Please design the hand lever for a spindle lock on a small milling accessory. It screws into the side of a lock screw's round head and stands at right angles to that screw.

Taking the lock screw's axis as datum: the lever seats on a flat spot face, 8.5 mm in diameter, 5.5 mm out. From there an M6 thread runs 12.5 mm inward, right through the head. The joint is set with threadlocker and must not loosen.

The lock needs 1.2 N m in either direction, from no more than 40 N of finger force. The lever may be swung right round; the nearest obstacle in its path is 44 mm from the datum. Hands are oily, and coolant splashes everywhere. One goes on each tool, 2,000 tools a year.

1.2 N m from 40 N needs 30 mm of reach. I put the ball's centre 30.5 mm from the lock screw's axis; with a 12.5 mm ball the lever sweeps to 36.8 mm, inside the 44 mm limit. The ball gives oily fingers a smooth end to push from any side.

The shank is 8 mm, so its shoulder sits on the 8.5 mm spot face and the thread can be tightened against it. A 4.6 mm neck, 2 mm long, lets the thread finish clear of the shoulder. It is also the weakest section: 40 x 27 = 1,080 N mm there gives about 113 N/mm². Tempered 42CrMo4 leaves a wide margin for a rough hand.

Thread and neck together are 9 mm long and stay inside the head. Thread, shank and half the ball are turned on the bar, then the part is held by its plain shank to finish the ball. Nickel plating keeps off rust.

The part in build123d (millimetres):

```python
"""Handle. Z = 0 is the shoulder on the spot face, 5.5 mm out from the lock screw's axis; the ball is towards +Z."""

from build123d import *

LOCK_D = 6
NECK_D = 4.6
NECK_W = 2
HANDLE_D, BALL_D, BALL_REACH, BALL_BLEND = 8, 12.5, 30.5, 2
HANDLE_SEAT = 5.5
HANDLE_THREAD_L = 9
BALL_Z = BALL_REACH - HANDLE_SEAT
ON_FACE = (Align.CENTER, Align.CENTER, Align.MIN)
UNDER_FACE = (Align.CENTER, Align.CENTER, Align.MAX)

with BuildPart() as handle:
    with Locations((0, 0, -NECK_W)):
        Cylinder(LOCK_D / 2, HANDLE_THREAD_L - NECK_W, align=UNDER_FACE)
    chamfer(handle.edges().sort_by(Axis.Z)[0], (LOCK_D - NECK_D) / 2)
    Cylinder(NECK_D / 2, NECK_W, align=UNDER_FACE)
    Cylinder(HANDLE_D / 2, BALL_Z, align=ON_FACE)
    with Locations((0, 0, BALL_Z)):
        Sphere(BALL_D / 2)
    fillet(handle.edges().filter_by(Plane.XY).sort_by(Axis.Z)[-1], BALL_BLEND)

result = handle.part
```
